Two inductive switches tell a robot track's controller where a carriage is, and this bracket holds them; 100 a year. It is fixed at one end only, to the face of a cross bar 40 mm high. Measured from that face, the switches stand 110 and 260 mm out, both at the bar's mid-height. They are M12 × 1, with nuts 17 mm across flats and a range of 4 mm, and look sideways at a passing steel plate from 2 mm away. The gap must be adjustable. A cable may tug a switch sideways with 20 N. A plate lies 28 mm above the switches' axes.

A flat strip on edge is enough: 290 mm long, 36 mm high and 6 mm thick, in S235. The length leaves 30 mm beyond the outer switch. The height fits the 40 mm bar with 2 mm for a weld above and below, and stays 10 mm under the plate. The weld must also run down both 36 mm sides, for these carry the sideways tug: the two 6 mm seams above and below would see about 310 MPa alone, more than S235 bears.

The thickness is set by the tug. With 20 N at 260 mm the strip bends 20 × 260³ / (3 × 210,000 × 648) = 0.86 mm. The gap then lies between 1.1 and 2.9 mm, so the switch neither touches nor loses its target. The same 6 mm gives six turns of the fine thread. The switches screw straight into the strip, are set to their gap and are locked with a nut. The strip is laser-cut, and the two M12 × 1 holes are drilled and tapped in a jig.

CAD program (build123d, mm):

```python
"""Switch bar, drawn where it stands in the track: y runs along the track, z up from the floor.

The cross bar's face is y = 1710; the strip runs from it toward -y, and the switches' axes lie at z = 247.
"""

import math
from typing import NamedTuple
from build123d import *

TAP_DRILL = {3: 2.5, 4: 3.3, 5: 4.2, 6: 5, 8: 6.8, 10: 8.5, 12: 10.2, 16: 14, 20: 17.5}


class Holes(NamedTuple):
    """Like holes, drilled into a face against its normal."""

    face: Plane
    spots: list
    d: float
    depth: float
    thread: float = 0  # tapped so deep
    blind: bool = False
    sink_d: float = 0  # counterbore; a countersink if it has no depth
    sink: float = 0
    fine: float = 0  # pitch, if not coarse

    @property
    def tap_drill(self):
        return self.d - self.fine if self.fine else TAP_DRILL[self.d]

    def tools(self):
        r = (self.tap_drill if self.thread and self.blind else self.d) / 2
        side = [(self.d / 2, 0)]
        if self.sink_d:
            side = [(self.sink_d / 2, 0), *([(self.sink_d / 2, -self.sink), (self.d / 2, -self.sink)] if self.sink else [(self.d / 2, (self.d - self.sink_d) / 2)])]
        if self.thread and self.blind:
            side += [(self.d / 2, -self.thread), (r, -self.thread)]
        point = r / math.tan(math.radians(59)) if self.blind else 0
        one = spun([(0, 0), *side, (r, -self.depth), (0, -self.depth - point)])
        return [one.moved(self.face.location * Pos(*spot)) for spot in self.spots]


def machine(*features):
    """Cuts holes from the part that is being built."""
    if features:
        add([tool for feature in features for tool in feature.tools()], mode=Mode.SUBTRACT)


def side(y, way=-1):
    """An upright face that looks at the viewer (axes x, z), or away (axes x, -z)."""
    return Plane((0, y, 0), (1, 0, 0), (0, way, 0))


def end(x, way=1):
    """An upright face that looks forward (axes y, z), or back (axes -y, z)."""
    return Plane((x, 0, 0), (0, way, 0), (way, 0, 0))


def spun(profile):
    """The solid that a profile of (r, z) corners gives when turned about Z."""
    with BuildPart() as turned:
        revolve(outline(profile, Plane.XZ), Axis.Z)
    return turned.solid()


def outline(corners, plane=Plane.XY):
    """A sketch through corners (u, v) or (u, v, radius)."""
    if sum(a[0] * b[1] - a[1] * b[0] for a, b in zip(corners, [*corners[1:], corners[0]])) < 0:
        corners = corners[::-1]
    with BuildSketch(plane) as drawn:
        Polygon(*[c[:2] for c in corners], align=None)
        for u, v, *radius in corners:
            if radius and radius[0]:
                fillet(drawn.vertices().sort_by_distance((u, v, 0))[0], radius[0])
    return drawn.sketch


def oblong(u, v, r=0):
    return [(u[0], v[0], r), (u[1], v[0], r), (u[1], v[1], r), (u[0], v[1], r)]


def prism(corners, z0, z1, plane=Plane.XY, mode=Mode.ADD):
    extrude(outline(corners, plane.offset(z0)), amount=z1 - z0, dir=plane.z_dir, mode=mode)


TRACK_END, BUFFER = 1560, (30, 90)  # a carriage's furthest place; the buffers' size
TOW_X, TOW_W, TOW_T = -66, 120, 15  # the passing steel plate: its far face, width and thickness
STOP_Y = TRACK_END + TOW_W / 2 + BUFFER[1]
STOP_Z = 247
SWITCH_X = TOW_X + TOW_T + 19  # the switches are screwed in to a gap of 2, and locked
SWITCH_HOLES = Holes(end(SWITCH_X + 6), [(STOP_Y - 110, STOP_Z), (STOP_Y - 260, STOP_Z)], 12, 6, 6, fine=1)  # overtravel, home
corners = oblong((STOP_Y - 290, STOP_Y), (STOP_Z - 18, STOP_Z + 18))
z0 = SWITCH_X
z1 = SWITCH_X + 6
plane = end(0)
windows = ()
cuts = [SWITCH_HOLES]

with BuildPart() as flat:
    prism(corners, z0, z1, plane)
    for window in windows:
        prism(window, z0, z1, plane, Mode.SUBTRACT)
    machine(*cuts)

result = flat.part
```
